- Job: keep splashes and dust out of a servo's case at a joint between two rigid parts. The same piece serves an upper and a lower joint.
- Joint outline 40 x 20 mm, corners R1.2. Screwed up, the faces stand 0.4 mm apart.
- One face is flat. The other has a rebate 0.4 deep, out to an oval with end centres at x = ±10 and radius 9.45. At the upper joint a lip of radius 8.68 closes the rebate's inner side. At the lower joint a slot in the flat face, 5.6 wide and 2.8 deep, runs out through the +x end; the lead's rubber grommet, 3.2 high when free, fills it and is held down by the gasket.
- Four screws at (±17.7, ±7.7), each in a land of 3.4 mm diameter that bridges the gap outside the rebate.
- Air up to 40 °C, some gear grease.
- Two per servo: 400,000 a year.

The gap is fixed by the lands, so the gasket has to bring its own squeeze. I use silicone, compression moulded in a tool that parts at the flat side.

A 0.4 mm flange fills the gap and locates the piece by the case's outline. The sealing is done by a bead 0.5 wide and 1 high, between radii 8.8 and 9.3. Gap and rebate together leave it 0.8, a squeeze of 20 per cent. Over the grommet the two rubbers share the squeeze: 3.2 + 1 goes into 2.8 + 0.8, which is 14 per cent, less but enough against splashes.

Rubber does not compress, it moves, so the bead needs room at its sides. At the upper joint the groove also holds the flange's inner 0.15, so the rubber fills (0.5 x 1 + 0.15 x 0.4) / (0.77 x 0.8) = 91 per cent of it. That leaves 9 per cent free.

The bead runs inside the screws, so water that creeps along a screw stays outside the seal. The flange is cut away round each land with 0.1 clearance.

The model, in OpenSCAD:

```openscad
// Gasket.

$fn = 96;

LENGTH = 40;
WIDTH = 20;
CORNER_R = 1.2;
TRAY_Z = 7.8;
CASE_Z = 8.2;
OUTPUT_X = 10;
SCREW_X = 17.7;
SCREW_Y = 7.7;
LAND_D = 3.4;
GASKET_T = CASE_Z - TRAY_Z;
BEAD_R = 8.8;
BEAD_W = 0.5;
BEAD_H = 1;
REBATE_R = 9.45;
SCREWS = [for (x = [-SCREW_X, SCREW_X], y = [-SCREW_Y, SCREW_Y]) [x, y]];
eps = 0.01;

// The plan of the case's inside: round about the output and its mirror image.
module oval(r) {
    hull()
        for (x = [-OUTPUT_X, OUTPUT_X])
            translate([x, 0])
                circle(r);
}

// Round the screws both covers pass through their gaskets and bear on the middle case
module lands(gap = 0) {
    difference() {
        for (p = SCREWS)
            translate(p)
                circle(d = LAND_D + 2 * gap);
        oval(REBATE_R - gap);
    }
}

module gasket() {
    difference() {
        union() {
            linear_extrude(GASKET_T)
                difference() {
                    offset(r = CORNER_R)
                        square([LENGTH - 2 * CORNER_R, WIDTH - 2 * CORNER_R], center = true);
                    lands(0.1);
                }
            // the bead seals, inside the screw holes
            linear_extrude(BEAD_H)
                oval(BEAD_R + BEAD_W);
        }
        translate([0, 0, -eps])
            linear_extrude(BEAD_H + 2 * eps)
                oval(BEAD_R);
    }
}

gasket();
```
